Dry nitrogen shields both welds of a seam welder. One block has to split the supply evenly between two hoses, one to each welding roller. We build 30 machines a year.

The block sits on the front of a vertical plate, which has two M3 threads 15 mm apart, one above the other. From the point midway between them:

- The supply comes from the left, level with that point, through a needle valve with an M5 stud 4 mm long and a hexagon 8 mm across flats. Its knob stands out to one side and reaches 19 mm from the stud's axis. The valve must clear the plate.
- Two 4 mm hoses leave forward, one to each side, at the same level. Their push-in fittings have the same stud and hexagon.

Flow is 5 l/min in all. Pressure is normally low, but reaches 4.1 bar if both nozzles are blocked. Nothing may shed particles or vapour into the gas, and leaks would waste shielding.

The job is three M5 ports and the passages between them, so a milled block of 6061-T6, 40 x 22 x 14 mm, is enough. It is black anodised and gives off nothing into the nitrogen.

A single 4.2 mm hole, drilled from the inlet end, runs 35 mm and stops blind just past the second outlet. It needs no plug, so there is no extra place to leak. The outlets are drilled into it from the front.

At 5 l/min the gas moves at 83,300 / 13.9 = 6,000 mm/s, or 6 m/s. Its dynamic pressure is only ½ × 1.15 × 6² = 21 Pa, so the block itself hardly upsets the split.

The inlet's axis is 6 mm from the plate. The valve's hexagon reaches 4.6 mm at its corners and clears the plate by 1.4 mm. Its knob reaches 19 mm and would hit the plate on the way round, so the valve is tightened before the block goes on the plate, and its knob must end up pointing forward. The thread alone doesn't see to that. If the knob stops on the plate's side, a sealing washer 0.4 mm thicker under the hexagon, half the thread's 0.8 mm pitch, stops it half a turn sooner.

The outlets are 24 mm apart, with nearly 15 mm between their hexagons for a spanner. The two fixing holes pass above and below the gas passage, with 3.7 mm of metal between.

The part in CadQuery (millimetres):

```python
"""Gas manifold. Origin on the plate's face, midway between its threads; x to the right, y up, z forward."""

import cadquery as cq

MANIFOLD_W = 40
MANIFOLD_H = 22
MANIFOLD_T = 14
MANIFOLD_BOLTS = 15
MANIFOLD_PORTS = 24
MANIFOLD_AXIS = 6
PORT_THREAD = 5.5
PITCH = {3: 0.5, 4: 0.7, 5: 0.8, 6: 1, 8: 1.25}
CLEAR = {3: 3.4, 4: 4.5, 5: 5.5, 6: 6.6, 8: 9}

MANIFOLD_HOLES = [(0, k * MANIFOLD_BOLTS / 2) for k in (-1, 1)]
MANIFOLD_OUTLETS = [(k * MANIFOLD_PORTS / 2, 0) for k in (-1, 1)]
MANIFOLD_INLET = (-MANIFOLD_W / 2, 0, MANIFOLD_AXIS)

core = 5 - PITCH[5]

manifold = (
    cq.Workplane("XY")
    .box(MANIFOLD_W, MANIFOLD_H, MANIFOLD_T, centered=(True, True, False))
    .edges("|Z")
    .fillet(2)
)

# Inlet, drilled lengthwise past the far outlet
manifold = (
    manifold.copyWorkplane(cq.Workplane("ZY", origin=MANIFOLD_INLET))
    .cboreHole(core, 5, PORT_THREAD, (MANIFOLD_W + MANIFOLD_PORTS) / 2 + 3)
)

# Outlets, drilled from the front through the inlet bore
manifold = (
    manifold.copyWorkplane(cq.Workplane("XY", origin=(0, 0, MANIFOLD_T)))
    .pushPoints(MANIFOLD_OUTLETS)
    .cboreHole(core, 5, PORT_THREAD, MANIFOLD_T - MANIFOLD_AXIS + 3)
)

# Bolt holes
manifold = (
    manifold.copyWorkplane(cq.Workplane("XY", origin=(0, 0, MANIFOLD_T)))
    .pushPoints(MANIFOLD_HOLES)
    .hole(CLEAR[3])
)

result = manifold
```
